The rigid ring gear of a strain wave drive takes up to 242 N m from a flexing sleeve with 100 outside teeth and passes it to a robot's arm, two teeth onward for each input turn. With heights from the housing's back face, the sleeve's teeth lie from 26 to 37 mm, 64.5 mm across the tips, and are sprung out by 0.55 mm at two ends and in by as much between; under load they wind up to 0.1 mm off their place. The ring sits on a bearing ring at 28 mm, whose 68 mm bore is plain from 9 to 27 mm, and under a cover at 38 mm with an 85 mm skirt down to 35 mm, and must centre both within 0.01 mm and seal against a 68 x 1.2 mm O-ring in each; sixteen M4 bolts (from 0°), four M3 screws (33.75°) and a 3 mm dowel (78.75°) pass through on a 77 mm circle, in 3,000 units a year.

The ring is thick and hardly flexes, so forged alloy steel would be money wasted. I turn the ring from continuously cast ductile iron hollow bar and broach all the teeth in one pass; 3,000 rings a year pay for the broach.

It has 102 teeth, two more than the sleeve. The tips stand at 64.1 mm and the roots at 65.9 mm. A sleeve tooth sprung out to radius 32.80 mm therefore goes 0.75 mm deep and clears the root by 0.15 mm. Where the sleeve is sprung in, the tips pass with 0.35 mm between them. The ring's tips are rounded at 0.3 mm, so that a tooth displaced by load is led in.

A 67.99 mm spigot reaches down to 24 mm to centre the ring in the bearing. The 84.99 mm outside centres the cover. Both are ground true to the teeth. Between the tooth roots and the M4 holes 3.3 mm of iron remains.

The model, in CadQuery:

```python
"""Circular spline. The rigid ring with the inside teeth; one of them stands on +x."""

import math
import cadquery as cq

BREAK = 0.3  # edges
LEAD = 0.5  # lead-in of pilots and seats
PILOT_PLAY = 0.01  # ground pilots, gauged to their recesses
M3_CLEAR = 3.4
M4_CLEAR = 4.5
SCREWS = 4  # through the cover and this ring, set with thread locker
DOWEL_CLEAR = 3.1
SMALL_ORING = 68
OUTPUT_PCD, OUTPUT_BOLTS = 77, 16
OUTPUT_SCREW_ANGLE = 1.5 * 360 / OUTPUT_BOLTS
OUTPUT_DOWEL_ANGLE = 3.5 * 360 / OUTPUT_BOLTS
OUTPUT_BOLT_HOLES = (OUTPUT_PCD, OUTPUT_BOLTS, 0)
OUTPUT_SCREW_HOLES = (OUTPUT_PCD, SCREWS, OUTPUT_SCREW_ANGLE)
OUTPUT_DOWEL_HOLE = (OUTPUT_PCD, 1, OUTPUT_DOWEL_ANGLE)
RING_TEETH = 102
RING_TIP_D, RING_ROOT_D = 64.1, 65.9
RING_GAP_WIDTHS = (1.06, 0.6, 0.24)  # at tip, middle and root: the room that a flexspline tooth sweeps
RING_TIP_R = 0.3  # rounded tips lead in each flexspline tooth, which the load has wound off its place
SPLINE_D, SPLINE_Z = 85, 28
SPLINE_TOP = 38  # inside the small cover's skirt
SPLINE_FOOT = 24  # its spigot bears on 2.5 of the inner ring's bore, below the O-ring
INNER_RING_BORE = SMALL_ORING


def tooth_gap(radii, widths, height):
    """The gap between two teeth, about the x axis, with arcs for flanks through three widths."""
    flank = [(math.sqrt(r * r - w * w / 4), w / 2) for r, w in zip(radii, widths)]
    other = [(x, -y) for x, y in flank]
    return (
        cq.Workplane("XY")
        .moveTo(*other[0])
        .threePointArc(other[1], other[2])
        .lineTo(*flank[2])
        .threePointArc(flank[1], flank[0])
        .close()
        .extrude(height)
    )


def toothed_bore():
    """The circular spline's bore, with its tooth gaps and the rounded tips between them."""
    radii = (RING_TIP_D / 2 - 0.01, (RING_TIP_D + RING_ROOT_D) / 4, RING_ROOT_D / 2)
    height = SPLINE_TOP - SPLINE_FOOT
    gap = tooth_gap(radii, RING_GAP_WIDTHS, height).val()
    return (
        cq.Workplane("XY")
        .circle(RING_TIP_D / 2)
        .extrude(height)
        .polarArray(0, 0, 360, RING_TEETH)
        .eachpoint(lambda place: gap.moved(place), True, combine=True)
        .edges("|Z")
        .filter(lambda edge: math.hypot(edge.Center().x, edge.Center().y) < radii[1])
        .fillet(RING_TIP_R)
        .rotate((0, 0, 0), (0, 0, 1), 180 / RING_TEETH)
        .translate((0, 0, SPLINE_FOOT))
    )


od, spigot = SPLINE_D - PILOT_PLAY, INNER_RING_BORE - PILOT_PLAY
foot = (
    cq.Workplane("XY", origin=(0, 0, SPLINE_FOOT))
    .circle(spigot / 2)
    .extrude(SPLINE_Z - SPLINE_FOOT)
    .faces("<Z")
    .edges()
    .chamfer(BREAK)
)
spline = (
    cq.Workplane("XY", origin=(0, 0, SPLINE_Z))
    .circle(od / 2)
    .extrude(SPLINE_TOP - SPLINE_Z)
    .edges("%CIRCLE")
    .chamfer(LEAD)
    .union(foot)
    .faces(">Z")
    .workplane(origin=(0, 0, SPLINE_TOP))
    .hole(RING_TIP_D)
)
spline = spline.faces("<Z").edges(cq.selectors.RadiusNthSelector(0)).chamfer(LEAD)
spline = spline.faces(">Z").edges(cq.selectors.RadiusNthSelector(0)).chamfer(BREAK)
spline = spline.cut(toothed_bore())

for d, (pcd, count, start) in (
    (M4_CLEAR, OUTPUT_BOLT_HOLES),
    (M3_CLEAR, OUTPUT_SCREW_HOLES),
    (DOWEL_CLEAR, OUTPUT_DOWEL_HOLE),
):
    spline = (
        spline.faces(">Z")
        .workplane(origin=(0, 0, SPLINE_TOP))
        .polarArray(pcd / 2, start, 360, count)
        .hole(d, SPLINE_TOP - SPLINE_Z)
    )

result = spline
```
